- Top cover over the gears of a test head hinge. It comes off for setting work, with a cable drum still on the shaft's end.
- Datum: shaft axis, and the seam with the neighbouring inner hood; x outward, y away from the prober, z up, mm.
- Inner hood: ends 1 mm before the seam, top at z 192, front at y −170, with a 60 mm front corner.
- Casing below: y −170 to 200, upper edge at z −88.
- Inside: a gear of 148 mm radius, and a plate that reaches z 186.
- The pedestal's outer end is at x 284. A flat end sheet and a corner sheet are joined to this piece.
- Front post thread: M5 at x 8, z 27.
- A lifting handle needs two M4 points on top, 190 apart.
- Someone may push it with 200 N.
- 60 a year.

To come off past the drum, the hood has to be open below, so it is a plain arch: front, top and rear from one sheet. It is 284 mm long, 370 mm deep and 279 mm high. In 1.5 mm DC01 the arch weighs about 3 kg, and with its end and corner sheets about 4 kg, which one person lifts.

The top lies at z 192, level with the inner hood, and clears the plate inside by 4.5 mm. The front corner repeats the neighbour's 60 mm radius, so the edge runs on across the seam. The rear corner is 40 mm. Both are rolled, which needs no special tool.

A 1 mm gap separates it from the casing. Two 5.4 mm holes on top take pressed-in M4 nuts for the handle; screws close them when it is off. They lie at x 168, since the hood with its sheets has its centre of gravity at about that x. With the holes near the seam, at x 28, the handle is 140 mm off it, and the hood tips outer end down. The end and corner sheets are welded in and stiffen the arch. The 200 N push is still to be tested.

The part in CadQuery (millimetres):

```python
"""Drive hood. x from the pedestal's inner face, with the seam at 72; y from the shaft's axis; z from the floor, with the axis at 980.

The constants count x from the machine's middle, 550 further in.
"""

import cadquery as cq

CLEAR = {3: 3.4, 4: 4.5, 5: 6, 6: 6.6, 8: 9, 10: 11, 12: 13.5, 16: 19}
CLINCH = {3: (4.2, 6.3, 1.5), 4: (5.4, 7.9, 2)}  # self-clinching nuts: hole, body, height
CLINCH_HOLE = CLINCH[4][0]

AXIS_Z = 980
GAP_X = 550  # the pedestals' inner faces, either side of the middle
SKIN, SEAM = 1.5, 1  # cover sheet and the gap between covers
FRONT_Y = -170
SEAM_X = 621
DRIVE_END = 906
HOOD_R, HOOD_RADII = 192, (60, 40)  # the inner hood is round about the shaft at the rear; the outer hood's corners
HOOD_TOP = AXIS_Z + HOOD_R
CASING_TOP = 892
CASING_BACK = 200
HOOD_FRONT = [(630, 1007)]
HOOD_TOP_SCREWS = [(790, -45), (790, 145)]  # (x, y); they close the holes for a handle, at the x of the welded hood's centre of gravity


def drive_block(inset):
    """A square hood's contour, filled, over the hood's length."""
    edge = CASING_TOP + SEAM
    return (
        cq.Workplane("XY", origin=(SEAM_X + SEAM - GAP_X, FRONT_Y + inset, edge))
        .box(
            DRIVE_END - SEAM_X - SEAM,
            CASING_BACK - FRONT_Y - 2 * inset,
            HOOD_TOP - inset - edge,
            centered=False,
        )
        .edges("|X and >Z and <Y")
        .fillet(HOOD_RADII[0] - inset)
        .edges("|X and >Z and >Y")
        .fillet(HOOD_RADII[1] - inset)
    )


front_holes = (
    cq.Workplane("XZ", origin=(-GAP_X, FRONT_Y, 0))
    .pushPoints(HOOD_FRONT)
    .circle(CLEAR[5] / 2)
    .extrude(-SKIN)
)
top_holes = (
    cq.Workplane("XY", origin=(-GAP_X, 0, HOOD_TOP))
    .pushPoints(HOOD_TOP_SCREWS)
    .circle(CLINCH_HOLE / 2)
    .extrude(-SKIN)
)

result = drive_block(0).cut(drive_block(SKIN)).cut(front_holes).cut(top_holes)
```
